A piston rod with an M8 end has to be pulled tight into a steel tool plate, and I need the nut for it. Depths count from the plate's front face.

The plate has a recess of 20.5 mm diameter down to 4.5 mm, a 12.5 mm bore down to 9.5, then a thin web with an 8.5 mm hole. The rod's end lies at 1.5 and its thread runs back to 10.5. Behind the plate the rod has a shoulder, which the nut draws against the plate's back through a washer. The rod may sit up to 0.25 mm off centre, and the nut must not force it back.

A tool covers the front face, so nothing may stand proud. The fitter tightens with an ordinary socket from the front, to 10 N m. Stops jerk the joint with 1.2 kN at every stroke, and the nut must not loosen or bear on the web. Quantity: 1,500 a year, indoors.

A plain head in the recess would catch only 3 mm of rod thread. The nut therefore has a threaded sleeve that reaches back into the 12.5 mm bore and brings the engagement to 7.5 mm.

The head is a 14 mm hexagon, 4 mm high, so it stays 0.5 mm below the front face, and the recess has room for its socket. It bears on the recess floor with about 39 mm². At 10 N m the pull is roughly 5.4 kN, or 138 MPa there, and more than four times the jerk from the stops. Settling can take over half of it from so short a joint; the 2.5 kN that remain are still twice the jerk. Medium thread locker on the thread keeps the nut from turning.

The sleeve is 12 mm in diameter and 4.5 mm long. That leaves 0.25 mm all round for the rod's offset, and 0.5 mm before the web.

It is turned from both ends of a slug of hexagon bar, so the flats need no milling. Free-cutting 11SMnPb30 suits the turning and tapping, and zinc protects it.

The part in build123d (millimetres):

```python
"""Sleeve nut. The face that bears on the recess floor, 4.5 under the plate's front face, is z = 0; z points to the front."""

import math
from build123d import *

LEAD_IN = 0.3
ROD_THREAD = 8
NUT_AF = 14
NUT_HEAD = 4
NUT_FACE_D = 15  # only the tips of its corners are broken
NUT_SLEEVE_D = 12
NUT_SLEEVE_L = 4.5  # ends 0.5 short of the plate's web
UNDER_TOP = (Align.CENTER, Align.CENTER, Align.MAX)


def tan(degrees):
    return math.tan(math.radians(degrees))


def half_section(corners):
    """Half section of a round piece about z, from its corners (diameter, z)."""
    with BuildSketch(Plane.XZ) as section:
        with BuildLine():
            Polyline([(d / 2, z) for d, z in corners], close=True)
        make_face()
    return section.sketch


def stepped_hole(*corners):
    """The room of a hole under z = 0, from its corners (diameter, depth)."""
    floor = [(0, corners[-1][1])] if corners[-1][0] else []
    with BuildPart() as room:
        revolve(half_section([(d, -depth) for d, depth in [(0, 0), *corners, *floor]]), Axis.Z)
    return room.part


def mouth(d, at=0, lead=LEAD_IN):
    """Corners of a chamfered mouth."""
    return [(d + 2 * lead, at), (d, at + lead)]


def hexagon(af, height, face, both=True):
    """A nut's hexagon on z = 0, chamfered at 30 degrees from the diameter face outward: on top, or on both faces."""
    drop = 1.5 * tan(30)
    foot = [(face, 0), (face + 3, drop)] if both else [(face + 3, 0)]
    with BuildPart() as blank:
        with BuildSketch():
            RegularPolygon(af / 2, 6, major_radius=False)
        extrude(amount=height)
        revolve(half_section([(0, 0), *foot, (face + 3, height - drop), (face, height), (0, height)]), Axis.Z, mode=Mode.INTERSECT)
    return blank.part


length = NUT_HEAD + NUT_SLEEVE_L
with BuildPart() as nut:
    add(hexagon(NUT_AF, NUT_HEAD, NUT_FACE_D, both=False))
    Cylinder(NUT_SLEEVE_D / 2, NUT_SLEEVE_L, align=UNDER_TOP)
    chamfer(nut.edges().sort_by(Axis.Z)[0], LEAD_IN)
    with Locations((0, 0, NUT_HEAD)):
        add(stepped_hole(*mouth(ROD_THREAD), (ROD_THREAD, length - LEAD_IN), (ROD_THREAD + 2 * LEAD_IN, length)), mode=Mode.SUBTRACT)

result = nut.part
```
